Two air muscles lie side by side in a robot platform and turn its column. Without air their free ends sag, and something must catch them.

Datum: the column's upright axis, at the height of the muscles' centre lines; x runs along the muscles.
- Muscles: 34.6 mm to either side. Each head is a hexagon, 60 mm across corners and 27.5 mm long. Its end face travels between x 60 and x 168, with the body behind it.
- Carriers: two upright mild steel plates, 5 mm thick, inner faces 156 mm apart. A window in them starts at x 180.
- Parts that turn with the column sweep a radius of 66 mm.
- A head under pressure must not touch.
- Load: about 5 N from each head.
- Dry, indoors. 10 a year.

The load is tiny: 10 N in the middle of 156 mm gives 10 × 156 / 4 = 390 N mm, under 3 MPa in a 3 mm sheet 100 mm wide. So a flat plate will do. I cut it by laser from 3 mm S235, which welds straight to the steel plates on either side.

Its 156 mm width fills the gap between them. Its 100 mm length runs from x 76 to x 176: 10 mm clear of the turning parts, and 4 mm short of the windows, so both edges have metal to weld to along their whole length. At the far end of its travel a head still lies on the last 8 mm.

With its top 35 mm below the muscles' centre lines, it stays at least 5 mm under the heads while they are under pressure. The corners are square and there are no holes, since nothing is fastened to it.

The model, in CadQuery:

```python
"""Head tray. The heads of the swing muscles lie on it when the air is gone.

The origin is the middle of its underside, which lies at x 126, 38 mm below the muscles' centre lines.
"""

import cadquery as cq

SPINE_Y = 78

length = 100
width = 2 * SPINE_Y
t = 3

result = cq.Workplane("XY").rect(length, width).extrude(t)
```
